Two self-priming pumps stand on the lid of a grinding oil tank, and each draws 100 l/min through one of these. The lid is 3 mm steel with a 48.5 mm hole for each pipe, and its upper face lies 454 mm above the tank's inner floor. The pump's flange seals flat on that face around a 40 mm inlet.

When a pump is lifted off for service, the pipe has to stay behind in the tank. Sludge settles on the floor, and the oil may drop to 147 mm above it before a switch stops the machine. With two to a machine, that makes 120 a year.

The pipe is a straight piece of standard steel tube, 48.3 mm outside with a 2.6 mm wall. Its 43.1 mm bore is no tighter than the pump's inlet, and the oil moves at 0.00167 / 0.00146 = 1.1 m/s, slow enough for a pump that has to suck.

At 390 mm long, it ends 64 mm above the floor. That keeps it out of the sludge, but leaves only 83 mm of oil over its mouth at the lowest level. By the usual rule for pump intakes, an open mouth needs 43.1 x (1 + 2.3 x 1.14 / √(9.81 x 0.0431)) = 217 mm. A plain pipe would miss that by 134 mm and could draw air down a vortex before the switch stops the machine. So a 3 mm steel disc, 150 mm across, is welded round it flush with the mouth. Tank builders usually make such a disc at least twice as wide as the pipe, which is 97 mm here; this one is three times as wide, and still clears the tank's baffle by 10 mm. The oil then goes in under the disc's edge at 0.00167 / (π x 0.15 x 0.064) = 0.06 m/s, too slow to pull a vortex down.

The disc doesn't pass through the lid's hole, so the pipe goes in from below, before the lid goes on the tank. The upper end is flush with the lid's face and welded in. Nothing stands up under the pump's flange, and the pump lifts straight off. S235 welds to the lid without trouble and doesn't rust in oil.

The tube is sawn square at both ends, with no thread, and the disc is cut from flat sheet with a hole for the tube.

CAD program (CadQuery, mm):

```python
"""Suction pipe."""

import cadquery as cq

# diameter, wall and length
D = 48.3
WALL = 2.6
LENGTH = 390

# disc round the mouth, against vortices: diameter and thickness
DISC_D = 150
DISC_T = 3

result = (
    cq.Workplane("XY", origin=(0, 0, -LENGTH))
    .circle(D / 2)
    .circle(D / 2 - WALL)
    .extrude(LENGTH)
    .union(
        cq.Workplane("XY", origin=(0, 0, -LENGTH))
        .circle(DISC_D / 2)
        .circle(D / 2)
        .extrude(DISC_T)
    )
)
```
